A truck's plastic hood, 2.5 mm thick, is held down near its rear edge by two M6 thumb screws with 10 mm of thread, and this part gives each screw its thread and the hood its rest. It is carried by the front face of an 8 mm steel bulkhead; at that face the hood's underside passes 12 mm above the bulkhead's top edge, and it falls forward at 10 degrees. The screw stands square to the hood and crosses its underside 29 mm in front of the bulkhead, a hand leaning on the hood brings 200 N there, fitters open it often, and 400 parts are needed a year.

The part has to reach from an upright wall to a sloping roof, so one bend does it. It is a 30 mm wide strip of 6 mm S235, laser-cut, bent and welded to the bulkhead.

The upright leg laps the bulkhead by 22 mm. The other leg follows the hood's 10 degree slope, so the hood lies flat on it and the screw doesn't pull the plastic out of shape. It ends 42 mm from the wall, which leaves about 13 mm beyond the screw's axis.

The hole is tapped M6 square to the slope. The screw has 7.5 mm left under the hood, and the 6 mm plate uses six threads of it. With 200 N at 29 mm the strip bends at about 32 MPa. The inside bend radius equals the thickness.

CAD program (CadQuery, mm):

```python
"""Hood tab. The bulkhead's front face lies at x = -410 and its top edge at z = 802; forward is -x, and the strip's middle is at y = 0."""

import math
import cadquery as cq

BULK_X = -410
BULK_TOP = 802
HOOD_WALL = 2.5
HOOD_BACK = -412
HOOD_TOP = 816
HOOD_SLOPE = 10
HOOD_SCREW_X, HOOD_TAB_T = -440, 6

slope = math.radians(HOOD_SLOPE)
HOOD_ROOF = cq.Plane(
    origin=(HOOD_BACK, 0, HOOD_TOP),
    xDir=(math.cos(slope), 0, math.sin(slope)),
    normal=(-math.sin(slope), 0, math.cos(slope)),
)


def under(x, depth=HOOD_WALL):
    """The point at x on the line that runs the given depth under the roof."""
    return (x, HOOD_TOP - depth / math.cos(slope) + (x - HOOD_BACK) * math.tan(slope))


outer = under(BULK_X)
inner = under(BULK_X - HOOD_TAB_T, HOOD_WALL + HOOD_TAB_T)
tip = under(HOOD_SCREW_X - 12)
tip_under = (tip[0] + HOOD_TAB_T * math.sin(slope), tip[1] - HOOD_TAB_T * math.cos(slope))

tab = (
    cq.Workplane("XZ")
    .polyline([
        (BULK_X, BULK_TOP - 22),
        outer,
        tip,
        tip_under,
        inner,
        (BULK_X - HOOD_TAB_T, BULK_TOP - 22),
    ])
    .close()
    .extrude(15, both=True)
)
tab = (
    tab.edges("|Y")
    .edges(cq.selectors.NearestToPointSelector((outer[0], 0, outer[1])))
    .fillet(2 * HOOD_TAB_T)
)
tab = (
    tab.edges("|Y")
    .edges(cq.selectors.NearestToPointSelector((inner[0], 0, inner[1])))
    .fillet(HOOD_TAB_T)
)

screw_hole = (
    cq.Workplane(HOOD_ROOF)
    .moveTo(HOOD_SCREW_X - HOOD_BACK, 0)
    .circle(6 / 2)
    .extrude(-10)
)

result = tab.cut(screw_hole)
```
